A plate surrounds the lower motor in each of our robot's two shoulders, and something has to hold it at the right height above the floor plate. Design that distance piece.

Take the motor's axis and the floor plate's top as datum. The underside of the upper plate is at z = 38 mm. An M4 screw runs down through each piece into the floor plate, at (47, 47) and (-26, -52); the other shoulder is the mirror image. The motor's housing is 102 mm across over this whole height and must not be touched. Allow 2 kN of screw tension. Nothing moves here, and the air is dry and indoor.

There are two in each shoulder, so 12 a year.

The nearer screw stands √(26² + 52²) = 58.1 mm from the motor's axis, which leaves 7.1 mm to the housing. A 9 mm outside diameter keeps 2.6 mm of air there.

The piece is a plain sleeve, 38 mm long with a 4.5 mm bore for the M4 screw. It is turned from 6061-T6 bar, since a lathe faces both ends square to the bore and sets the length. The outer edges have 0.4 mm chamfers, so the end faces are 8.2 mm across. Their area is 37 mm², and 2 kN presses them with 54 MPa, well below the alloy's yield of about 275 MPa. Both ends are alike, so it cannot be fitted the wrong way up.

The model, in CadQuery:

```python
"""Collar spacer. It is drawn about its own axis, not the motor's; z = 0 is the floor plate's top."""

import cadquery as cq

SHELF_T = 10
FLOOR_Z = 62
COLLAR_Z = 110
MOTOR_Z = FLOOR_Z + SHELF_T
CLEARANCE = {2.5: 2.9, 3: 3.4, 4: 4.5, 5: 5.5, 6: 6.6}


def spacer(d, m, length, edge=0.4):
    return (
        cq.Workplane("XY")
        .circle(d / 2)
        .extrude(length)
        .edges("<Z or >Z")
        .chamfer(edge)
        .faces(">Z")
        .workplane()
        .hole(CLEARANCE[m])
    )


result = spacer(9, 4, COLLAR_Z - MOTOR_Z)
```
